- Front label of a patient's hand control; it also has to hold the display window in place. 1,500 a year.
- Datum: the case's centreline, x toward the cord.
- It lies in a recess 1.5 mm deep, 7 mm inside the case's outline. That outline has half-widths of 47 at x -88, 53 at -18, 38 at 0 and 33 at 96, corner radii of 12, 12, 16 and 12, and a curved head ending at -97.
- Twelve soft keys, 11 across, 4 x 3, pitch 20 along and 16 across, centred at x 22. They stand 1.5 mm above the recess floor.
- Clear window, 24 x 72, flush with the recess floor, centred at x -52; the display's visible area is 16 x 64.
- Rubbed by fingers and disinfectant every day.

Printing and disinfectant both suit polyester, and a flat outline with holes is cut in one stroke on a steel-rule die. The sheet is self-adhesive, so no screws or clips are needed.

At 0.5 mm thick it lies flat and leaves the keys 1 mm proud, enough to find by touch. It also stays 1 mm below the recess's edge, so fingers and cloths don't catch its rim and peel it.

The outline is 0.3 mm smaller than the recess all round, which lets it be laid in by hand without riding up the wall. The twelve key holes are 11.8 mm, 0.4 mm clear of each key, so a slightly misplaced film doesn't jam one.

The display opening is 16 x 64 mm, the visible area only. The film therefore laps over the window by 4 mm on every side, and its adhesive holds the window down and seals its edge.

The part in build123d (millimetres):

```python
"""Key film."""

from functools import cache
from build123d import *

HAND_NOSE, HAND_SIDE, HAND_CORNERS = -97, [(-88, 47), (-18, 53), (0, 38), (96, 33)], (12, 12, 16, 12)
HAND_RIM = 7
FILM_T = 0.5
DISPLAY_X = -52
DISPLAY_VIEW = (16, 64)
KEYS_X = 22
KEY_PITCH = (20, 16)
KEY_GRID = (4, 3)
KEY_D = 11
KEYS = [(KEYS_X + (i - (KEY_GRID[0] - 1) / 2) * KEY_PITCH[0], (j - (KEY_GRID[1] - 1) / 2) * KEY_PITCH[1]) for i in range(KEY_GRID[0]) for j in range(KEY_GRID[1])]


def rounded_plan(edges, corners):
    """The face inside the edges, with each corner (x, y, radius) rounded on both sides of the middle."""
    with BuildSketch() as plan:
        add(Face(Wire(edges)))
        for x, y, radius in corners:
            fillet([v for v in plan.vertices() if abs(v.X - x) + abs(abs(v.Y) - y) < 0.1], radius)
    return plan.sketch


def inset_by(plan, inset):
    """A smooth outline of lines and arcs, moved in by inset."""
    edges = []
    for edge in plan.edges():
        normal = lambda t: edge.tangent_at(t).cross(Vector(0, 0, 1))
        way = 1 if plan.face().is_inside(edge @ 0.5 + normal(0.5) * 0.1) else -1
        a, b, c = (edge @ t + normal(t) * way * inset for t in (0, 0.5, 1))
        edges.append(Edge.make_line(a, c) if edge.geom_type == GeomType.LINE else Edge.make_three_point_arc(a, b, c))
    return Face(Wire(edges))


@cache
def hand_plan(inset=0):
    with BuildLine() as outline:
        ThreePointArc((HAND_SIDE[0][0], -HAND_SIDE[0][1]), (HAND_NOSE, 0), HAND_SIDE[0])
        Polyline(*HAND_SIDE, *[(x, -y) for x, y in HAND_SIDE[::-1]])
    return inset_by(rounded_plan(outline.edges(), [(*at, r) for at, r in zip(HAND_SIDE, HAND_CORNERS)]), inset)


with BuildPart() as film:
    with BuildSketch():
        add(hand_plan(HAND_RIM + 0.3))
        with Locations(*KEYS):
            Circle(KEY_D / 2 + 0.4, mode=Mode.SUBTRACT)
        with Locations((DISPLAY_X, 0)):
            RectangleRounded(*DISPLAY_VIEW, 1.5, mode=Mode.SUBTRACT)
    extrude(amount=FILM_T)

result = film.part
```
